- Desk and pull handle of a medical cart with a mast.
- Datum: the cart's middle, x forward, z up from the underside of a 4 mm steel plate that carries the shelf.
- The mast is 70 mm square, with its axis at x = 115, and passes through.
- The steel plate hangs on a wall plate on the mast's rear face. This is 58 mm wide and 6 mm thick, and rises under the shelf to z = 92. The heads of its M6 screws stand out 6 mm more, up to z = 83.
- The plate has six holes for M5 screws from below, at x = -250, -120 and 10, y = ±85. It reaches from x = -272 to the mast and is at most 200 mm wide. Its edges should be hidden.
- A keyboard of 150 x 310 mm lies on top and mustn't slide off.
- Staff pull or lean on the rear edge with 200 N.
- Room: 400 mm wide, and back to x = -400.
- Wiped with disinfectant. 60 a year.

Desk, handle and skirt in one smooth piece are easy to wipe. At 60 a year a sand casting in A356 gives that shape from a cheap pattern. One core forms everything that looks down, and the outside has 2° of draft. The handle's slot and the wall round it have 2° too, as the core would tear in its box without. So this wall grows thicker upward, from 5 mm at its foot to 7.7 mm under the roof.

The shelf is 372 mm wide and runs from x = -385 to 178, with 5 mm walls. At the two slanted flanks, 5 mm across the cart would leave only 3.7 mm square to the wall, which is thin for a sand casting. So their inside also lies 1.9 mm further back, which makes it 5 mm. The shelf is 44 mm high at the rear and rises to 111 mm at the mast. The skirt reaches z = 0 and hides the plate. The mast's opening is 73 mm square, so it clears by 1.5 mm a side. Behind the mast, the roof clears the top of the wall plate by 3.9 mm. With a height of 108 mm it would clear by only 1.3 mm, and a sand casting may be out by more.

The keyboard has a tray of 160 x 324 mm, 6 mm deep. The tray's corners have a radius of 15 mm, which a keyboard with square corners clears by 2.2 mm. With 24 mm it would foul each of them by 1.5 mm and ride up. Behind the tray, a slot of about 300 x 64 mm leaves a bar 25 mm deep at the rear edge, and the underside is cut away there for the fingers. Bar and ends are cast solid, with feeders on them; the hollow beside the slot starts 40 mm from the rear edge. The bar measures 25 x 21 mm, and its edges are rounded to 5 mm, the upper rear one to 8 mm. Toward the shelf's rear corners the lower rounding runs out into a square edge, and the slot's ends and front have square edges too. These are filed to a radius of about 2 mm after casting, as hands reach them. Hollow and open below, it would give the fingers square edges and a groove 15 mm wide and 15 mm deep, which a cloth hardly cleans. Six bosses, 14 mm across at their feet, end on the plate and hold M5 threads 12 mm deep.

The model, in FreeCAD:

```python
"""Shelf."""

import math

import FreeCAD as App
import Part
from FreeCAD import Vector

PITCH = {5: 0.8}
DRILL_POINT = 118
COLUMN_X = 115
MAST_W = 70
MAST_R = 14
SHELF_H = 44
SHELF_PEAK = 111  # the roof clears the wall plate by 3.9
SHELF_HALF = 186
SHELF_FRONT = 178
SHELF_KNEE = -100
SHELF_REAR = -385
SHELF_WALL = 5
TRAY_X, TRAY_L, TRAY_DEPTH = SHELF_KNEE - 104, 160, 6
SHELF_PLATE_T = 4
SHELF_SCREWS = [(x, y) for x in (-250, -120, 10) for y in (-85, 85)]


def tan(degrees):
    return math.tan(math.radians(degrees))


def directions(points, i):
    """Unit vectors along the sides that arrive at and leave corner i."""
    before, corner, after = [Vector(*points[k % len(points)][:2], 0) for k in (i - 1, i, i + 1)]
    return (corner - before).normalize(), (after - corner).normalize()


def outline(points, z=0):
    """A closed wire through (u, v) corners. A third number rounds the corner with that radius."""
    corners = []
    for i, (u, v, *radius) in enumerate(points):
        corner = Vector(u, v, z)
        if not radius:
            corners.append([corner])
            continue
        r = radius[0]
        arriving, leaving = directions(points, i)
        half = (math.pi - arriving.getAngle(leaving)) / 2
        inward = (leaving - arriving).normalize()
        reach = r / math.tan(half)
        corners.append([corner - arriving * reach, corner + inward * (r / math.sin(half) - r), corner + leaving * reach])
    edges = []
    for i, corner in enumerate(corners):
        edges.append(Part.LineSegment(corners[i - 1][-1], corner[0]).toShape())
        if len(corner) == 3:
            edges.append(Part.Arc(*corner).toShape())
    return Part.Wire(edges)


def grown(points, amount):
    """The corners of a counterclockwise outline, moved outwards by so much."""
    moved = []
    for i, (u, v, *radius) in enumerate(points):
        a, b = directions(points, i)
        scale = amount / (1 + a.dot(b))
        turn = 1 if a.cross(b).z > 0 else -1
        moved.append((u + (a.y + b.y) * scale, v - (a.x + b.x) * scale, *[r + turn * amount for r in radius]))
    return moved


def tapered(points, z, height, taper):
    """An upright extrusion that narrows by the taper angle, or widens if it is negative."""
    top = grown(points, -height * tan(taper))
    return Part.makeLoft([outline(points, z), outline(top, z + height)], True, True)


def across(points, half):
    """An (x, z) outline extruded along y, by half to each side."""
    solid = Part.Face(outline(points, -half)).extrude(Vector(0, 0, 2 * half))
    return solid.rotated(Vector(0, 0, 0), Vector(1, 0, 0), 90)


def both_sides(points):
    return points + [(x, -y, *rest) for x, y, *rest in points[::-1]]


def rounded_rectangle(x, length, width, radius):
    return both_sides([(x + length / 2, width / 2, radius), (x - length / 2, width / 2, radius)])


def shelf_plan(inset):
    back = 0.38 * inset  # keeps the slanted flanks' wall as thick as the others
    return both_sides([(SHELF_FRONT - inset, 54 - inset, 24), (105 - back, 66 - inset, 60), (-30 - back, SHELF_HALF - inset, 90),
                       (SHELF_REAR + inset, SHELF_HALF - inset, 70 - inset)])


def shelf_form(inset):
    """The shelf as a solid, inset by so much from its outside, with the keyboard's tray."""
    low = SHELF_H - inset
    side = [(SHELF_REAR - 1, 0), (SHELF_FRONT + 1, 0), (SHELF_FRONT + 1, SHELF_PEAK - inset), (105, SHELF_PEAK - inset, 60),
            (SHELF_KNEE, low, 60), (SHELF_REAR - 1, low)]
    form = tapered(shelf_plan(inset), 0, SHELF_PEAK + 1, 2).common(across(side, SHELF_HALF + 1))
    # The rim of the top, without the edges that cross it
    rim = []
    for edge in form.Edges:
        centre = edge.CenterOfMass
        crosses = abs(centre.y) < 1 and -300 < centre.x < 150
        if edge.BoundBox.ZMin > 1 and not crosses:
            rim.append(edge)
    form = form.makeFillet(8 - inset, rim)
    tray = rounded_rectangle(TRAY_X, TRAY_L + 2 * inset, 2 * (SHELF_HALF + inset) - 48, 15 + inset)  # clears a keyboard's square corners
    return form.cut(tapered(tray, low - TRAY_DEPTH, 8, -10))


def tapped(x, y, z, screw, thread):
    """The cutter for a tapped hole that goes up from z."""
    above = 0.1  # starts clear of the face
    d = round(screw - PITCH[screw] + 0.001, 1)
    depth = round(thread + 2 * PITCH[screw], 1)
    corners = [(0, -above), (0, depth + d / 2 / tan(DRILL_POINT / 2)), (d / 2, depth),
               (d / 2, thread), (screw / 2, thread), (screw / 2, -above)]
    points = [Vector(x + r, y, z + h) for r, h in corners]
    face = Part.Face(Part.makePolygon(points + points[:1]))
    return face.revolve(Vector(x, y, z), Vector(0, 0, 1), 360)


def shelf_holes():
    return [tapped(x, y, SHELF_PLATE_T, 5, 12) for x, y in SHELF_SCREWS]


def opening(wall):
    """The opening of the handle, reaching under the bar's rounding."""
    return rounded_rectangle(SHELF_REAR + 55, 72 + 2 * wall, 2 * SHELF_HALF - 70 + 2 * wall, 33 + wall)


def shelf_casting():
    outside, inside = shelf_form(0), shelf_form(SHELF_WALL)
    under_grip = [(SHELF_REAR - 1, 0), (SHELF_REAR - 1, 34), (SHELF_REAR + 0.8, 34), (SHELF_REAR + 0.8, 24, 5),  # rounds the bar's rear edge
                  (SHELF_REAR + 40, 22, 20), (SHELF_REAR + 80, 0)]
    # The bar's rounded front, which stands a little proud of the shelf's top and underside, so that it cuts them cleanly
    bar_front = [(SHELF_REAR + 12, 23.2), (SHELF_REAR + 25.8, 22.5, 5), (SHELF_REAR + 26.6, SHELF_H + 0.2, 5), (SHELF_REAR + 12, SHELF_H + 0.2)]
    solid_rear = [(SHELF_REAR - 1, -1), (SHELF_REAR + 40, -1), (SHELF_REAR + 41.6, SHELF_H), (SHELF_REAR - 1, SHELF_H)]

    slot = tapered(opening(0), 0, SHELF_H + 1, 2).cut(across(bar_front, SHELF_HALF))

    room = inside.cut(tapered(opening(SHELF_WALL), 0, SHELF_H, -2))
    room = room.cut(across(solid_rear, SHELF_HALF + 1))
    for x, y in SHELF_SCREWS:
        room = room.cut(Part.makeCone(7, 7 + SHELF_PEAK * tan(2), SHELF_PEAK, Vector(x, y, SHELF_PLATE_T)))
    room = room.removeSplitter()

    column = Part.Face(outline(rounded_rectangle(COLUMN_X, MAST_W + 3, MAST_W + 3, MAST_R))).extrude(Vector(0, 0, SHELF_PEAK))

    shelf = outside.cut(room)
    shelf = shelf.cut(across(under_grip, SHELF_HALF + 1))
    shelf = shelf.cut(column)
    shelf = shelf.cut(slot)
    return shelf.removeSplitter()


casting = shelf_casting()
result = casting.cut(shelf_holes()).removeSplitter()
Part.show(result)
```
